- Job: lengthwise member of a grinder's welded frame. Two lie at the bottom and one at the back of the middle deck.
- Datum: mid-length, on the frame's outer long face.
- Legs: 40 x 40 x 3 mm angles at both ends, with their corners outward. Their long-face flanges leave 395 mm clear; the inside faces of their end flanges are 469 mm apart.
- End members butt against the rail 40 mm in from the outer face.
- At the bottom, a wheel fork is welded underneath at each end, centred 213 mm from mid-length and 31 mm in. Its top is 35 x 54 mm.
- At the deck, a cross member bears on the rail about 50 mm off mid-length, with 1.5 kN in work and 2.4 kN in a jam. It also holds the rail sideways. A second cross member is welded on about 140 mm off mid-length the other way, where the drive's pull lifts the rail.
- Wet, salty room, washed daily.
- 3,000 a year.

The deck position decides the section. With 2.4 kN set 50 mm off the middle of a 395 mm span, the moment is 222 Nm if the ends are taken as pinned. A 40 x 40 x 3 mm angle has a section modulus of about 1,240 mm³, so it sees 180 MPa. The second cross member lifts, which eases this a little. S235 carries that, and it welds and paints with little trouble.

The bar is sawn to 469 mm. At each end, the upright side is cut away for 37 mm, so it fits the 395 mm between the legs' flanges. The flat flange runs on into the corner and meets the inside of the leg. This gives weld on two faces of each leg, and at the bottom it puts steel over the fork. The flange reaches 40 mm in, where the end members butt against it. At each end, the corner that goes into the leg is clipped 7 mm at 45°. Left square, it would foul the root radius inside the leg, which is about 6 mm in rolled angle, and the rail wouldn't seat. The clip clears the radius by 1 mm along each face, and the weld fills the corner.

One shape serves all three places, turned over for the deck.

The part in OpenSCAD (millimetres):

```openscad
// Long rail. Coped and clipped at both ends, so that the flange runs on into the legs.

$fn = 96;

LENGTH = 475;
ANGLE = 40;
WALL = 3;
LONG_SPAN = LENGTH - 2 * ANGLE;
CLIP = 7;  // clears the root radius inside the legs, about 6

// Flange along y, coped to the span between the legs
module flange() {
    span = LONG_SPAN / 2;
    end = LENGTH / 2 - WALL;

    linear_extrude(WALL)
        polygon([
            [-span, 0], [span, 0], [span, WALL],
            [end - CLIP, WALL], [end, WALL + CLIP],  // the corners that go into the legs
            [end, ANGLE], [-end, ANGLE],
            [-end, WALL + CLIP], [-end + CLIP, WALL],
            [-span, WALL]
        ]);
}

// Side along z, between the copes
module side() {
    translate([-LONG_SPAN / 2, 0, 0])
        cube([LONG_SPAN, WALL, ANGLE]);
}

module rail() {
    union() {
        flange();
        side();
    }
}

rail();
```
